A 115 kV bushing is bolted onto a steel ring on top of a transformer tank, and the joint needs a seal.
- The ring's face has a groove of 260 mm mean diameter, 19 mm wide and 3 mm deep.
- The bushing's flange is flat. Six M16 bolts on a 350 mm circle pull it down until metal meets metal, and nothing may hold the two apart.
- Inside are nitrogen and mineral oil vapour, at up to 0.7 bar. During filling there is full vacuum instead.
- The air outside runs from -20 to 40 C, and the oil below reaches 100 C.
- Each transformer has three such joints, which makes 180 seals a year.

With the flanges closing metal to metal, the groove alone decides how hard the seal is squeezed. The gasket is cut from 4 mm nitrile sheet, which stands mineral oil, and the 3 mm groove squeezes it by a quarter.

Rubber changes shape but hardly volume, so the groove must have room for it. A strip 12 mm wide has a section of 12 x 4 = 48 mm², and the groove holds 19 x 3 = 57 mm². Squeezed, the gasket spreads to 16 mm and still has 3 mm free. In 5 mm sheet the same strip would have 60 mm², fill the groove and keep the flanges apart.

It is one unbroken ring, 248 mm inside and 272 mm outside, so there is no joint to leak. It lies in the middle of the groove with 3.5 mm on either side, and the groove's walls hold it against both pressure and vacuum.

The model, in OpenSCAD:

```openscad
// HV flange gasket.

$fn = 360;

gasket_sheet = 4;
gasket_w = 12;
hv_seal = 260;
eps = 0.01;

// A flat ring on z = 0.
module ring(outer, inner, t) {
    difference() {
        cylinder(d = outer, h = t);
        translate([0, 0, -eps])
            cylinder(d = inner, h = t + 2 * eps);
    }
}

module ring_gasket(d) {
    ring(d + gasket_w, d - gasket_w, gasket_sheet);
}

ring_gasket(hv_seal);
```
